Job: hold a 2.5 kg motor and impeller in the middle of a round casing while air flows past to the rear. Datum: the motor's rear mounting face, z positive rearward.

- Motor: four M4 threads on a 58 mm circle, at 45°; cable outlet of 12 mm, 42 mm above the axis.
- Casing: 308.4 mm bore, front edge at z −20.5. Radial screws at z −11.5 need threads from you: M5 at 19.5° and M4 at 9°, either side of top and bottom.
- Impeller: 222 mm across, rear face at z −9.4.
- Guide vanes start at z 5. Those at the sides come within 49 mm of the vertical centreline. At top and bottom, one lies 9 to 10 mm off that line and reaches forward to z −16 beyond radius 134.
- An M4 earth terminal, and a tie for a 6 mm cable.

Loads: 250 N along the axis in transport, 0.25 N m running. Speeds go up to 43 Hz; stay clear of resonance. Leave the air as much room as you can. 30,000 a year; no paint.

A vertical bridge blocks less air than a full plate. It is stamped and bent from 2.28 mm galvanised steel in a progressive die.

Two flanges, 26 mm deep and 224 mm long, make the bridge a channel 84.6 mm wide, inside the side vanes. They stiffen it against the motor's rocking. Round reliefs end the bends.

Four legs at each end, 16 mm wide, run radially to feet bent forward against the casing. The gap between the middle legs lets the vane through. Each foot has a drawn collar, which gives 3.3 mm of thread, four to five turns, where the plain sheet has 2.28.

The weakest section is the neck beyond the flanges, 67 mm wide. Half of 250 N at 34 mm, the mean distance to the feet, is 4,250 N mm; over a modulus of 58 mm³ that is 73 MPa, about a third of yield. Resonance must be tested.

Holes take the motor's screws, cable outlet, earth screw and cable tie.

The part in FreeCAD (millimetres):

```python
"""Bracket. A bridge behind the motor: a channel, narrow enough to leave the outlet open. Eight radial legs at its wide ends have tapped feet.
z runs rearward as in the brief, but the motor's mounting face, the brief's datum, is at z 128 here."""

import FreeCAD as App
import Part
from FreeCAD import Vector
from math import cos, radians, sin, sqrt, tan

SHEET = 0.76
BAND_R = 156
RIM_R = BAND_R - SHEET - 0.3
SCREW_Z, RIM_ANGLE, RIM_SCREW = 116.5, 19.5, 5  # the casing's M5 screws, left and right of top and bottom
FOOT_ANGLE = 9
FOOT_SCREW = 4
MOTOR_Z = 128
BOLT_CIRCLE, LEAD_R = 58, 42  # four M4 of the motor's flange, and its cable outlet
BRACKET_T, BEND_R, LEG_W, FOOT_Z, FOOT_PLAY, COLLAR_H = 2.28, 4, 16, 109.5, 0.2, 1
BRIDGE_L, WEB_W, FLANGE_L, FLANGE_H, FLANGE_R, RELIEF, NOTCH_R, TIP_R = 260, 72, 224, 26, 12, 5, 3, 3
BRIDGE_W = BRIDGE_L * tan(radians(RIM_ANGLE)) + LEG_W / cos(radians(RIM_ANGLE))
BACK = MOTOR_Z + BRACKET_T
FOOT_R = sqrt((RIM_R - SHEET) ** 2 - (LEG_W / 2) ** 2) - FOOT_PLAY
EARTH_AT, LEAD_AT, TIE_Y, TIE_X = (-22, 66), (0, LEAD_R), 104, 6
BOLTS = [(BOLT_CIRCLE / 2 * cos(radians(a)), BOLT_CIRCLE / 2 * sin(radians(a))) for a in (45, 135, 225, 315)]
BRACKET_HOLES = [((0, 0), 12), (LEAD_AT, 13), (EARTH_AT, 4.5), ((-TIE_X, TIE_Y), 4), ((TIE_X, TIE_Y), 4)] + [(at, 4.5) for at in BOLTS]
RIM_ANGLES, FOOT_ANGLES = ([90 - a, 90 + a, 270 - a, 270 + a] for a in (RIM_ANGLE, FOOT_ANGLE))
Z_AXIS = Vector(0, 0, 0), Vector(0, 0, 1)


def lines(*points):
    return Part.makePolygon([Vector(*p) for p in points]).Edges


def arc(*points):
    return [Part.Arc(*[Vector(*p) for p in points]).toShape()]


def upright_edges(shape):
    return [e for e in shape.Edges if isinstance(e.Curve, Part.Line) and abs(e.Curve.Direction.z) > 0.999]


outer, diagonal = BEND_R + BRACKET_T, sqrt(0.5)

# bridge and legs, each leg bent down into its foot
bridge = Part.makeBox(BRIDGE_W, BRIDGE_L, BRACKET_T, Vector(-BRIDGE_W / 2, -BRIDGE_L / 2, MOTOR_Z))
y = -LEG_W / 2
bend_x, bend_z = FOOT_R - outer, BACK - outer
leg_outline = (
    lines((bend_x, y, MOTOR_Z), (0, y, MOTOR_Z), (0, y, BACK), (bend_x, y, BACK))
    + arc((bend_x, y, BACK), (bend_x + outer * diagonal, y, bend_z + outer * diagonal), (FOOT_R, y, bend_z))
    + lines((FOOT_R, y, bend_z), (FOOT_R, y, FOOT_Z), (FOOT_R - BRACKET_T, y, FOOT_Z), (FOOT_R - BRACKET_T, y, bend_z))
    + arc((FOOT_R - BRACKET_T, y, bend_z), (bend_x + BEND_R * diagonal, y, bend_z + BEND_R * diagonal), (bend_x, y, MOTOR_Z))
)
leg = Part.Face(Part.Wire(leg_outline)).extrude(Vector(0, LEG_W, 0))
bracket = bridge.multiFuse([leg.rotated(*Z_AXIS, a) for a in RIM_ANGLES + FOOT_ANGLES]).removeSplitter()
notches = [
    e
    for e in upright_edges(bracket)
    if abs(e.CenterOfMass.x) < BRIDGE_W / 2 - LEG_W / 2 and abs(e.CenterOfMass.y) < BRIDGE_L / 2 + 1
]
bracket = bracket.makeFillet(NOTCH_R, notches)

# narrow web, with round reliefs at the ends of the flanges
side_y = FLANGE_L / 2 + RELIEF
web_x, relief_x, z = WEB_W / 2, WEB_W / 2 - RELIEF / 2, MOTOR_Z
waist_outline = (
    lines((web_x, -side_y, z), (BRIDGE_W, -side_y, z), (BRIDGE_W, side_y, z), (web_x, side_y, z))
    + arc((web_x, side_y, z), (relief_x, side_y - RELIEF / 2, z), (web_x, FLANGE_L / 2, z))
    + lines((web_x, FLANGE_L / 2, z), (web_x, -FLANGE_L / 2, z))
    + arc((web_x, -FLANGE_L / 2, z), (relief_x, -side_y + RELIEF / 2, z), (web_x, -side_y, z))
)
waist = Part.Face(Part.Wire(waist_outline)).extrude(Vector(0, 0, BRACKET_T))
for a in (0, 180):
    bracket = bracket.cut(waist.rotated(*Z_AXIS, a))
corners = [
    e
    for e in upright_edges(bracket)
    if abs(e.CenterOfMass.x) > WEB_W / 2 + 1 and abs(e.CenterOfMass.y) < BRIDGE_L / 2 - RELIEF
]
bracket = bracket.makeFillet(NOTCH_R, corners)

for (hole_x, hole_y), d in BRACKET_HOLES:
    bracket = bracket.cut(Part.makeCylinder(d / 2, BRACKET_T, Vector(hole_x, hole_y, MOTOR_Z)))

# flanges
y = -FLANGE_L / 2
bend_z, top = MOTOR_Z + outer, MOTOR_Z + FLANGE_H
flange_outline = (
    arc((web_x, y, MOTOR_Z), (web_x + outer * diagonal, y, bend_z - outer * diagonal), (web_x + outer, y, bend_z))
    + lines((web_x + outer, y, bend_z), (web_x + outer, y, top), (web_x + BEND_R, y, top), (web_x + BEND_R, y, bend_z))
    + arc((web_x + BEND_R, y, bend_z), (web_x + BEND_R * diagonal, y, bend_z - BEND_R * diagonal), (web_x, y, BACK))
    + lines((web_x, y, BACK), (web_x, y, MOTOR_Z))
)
flange = Part.Face(Part.Wire(flange_outline)).extrude(Vector(0, FLANGE_L, 0))
bracket = bracket.multiFuse([flange.rotated(*Z_AXIS, a) for a in (0, 180)]).removeSplitter()

# rounded corners of feet and flanges
for level, radius in ((FOOT_Z, TIP_R), (top, FLANGE_R)):
    tips = [e for e in bracket.Edges if abs(e.CenterOfMass.z - level) < 0.001 and e.Length < 2 * BRACKET_T]
    bracket = bracket.makeFillet(radius, tips)

# collars and screw holes of the feet
face_x = FOOT_R - BRACKET_T
for angles, d in ((RIM_ANGLES, RIM_SCREW), (FOOT_ANGLES, FOOT_SCREW)):
    collar = Part.makeCylinder((d + BRACKET_T) / 2, COLLAR_H, Vector(face_x, 0, SCREW_Z), Vector(-1, 0, 0))
    screw = Part.makeCylinder(d / 2, 3 * BRACKET_T, Vector(face_x - 1.5 * BRACKET_T, 0, SCREW_Z), Vector(1, 0, 0))
    for a in angles:
        bracket = bracket.fuse(collar.rotated(*Z_AXIS, a)).cut(screw.rotated(*Z_AXIS, a))

result = bracket.removeSplitter()
Part.show(result)
```
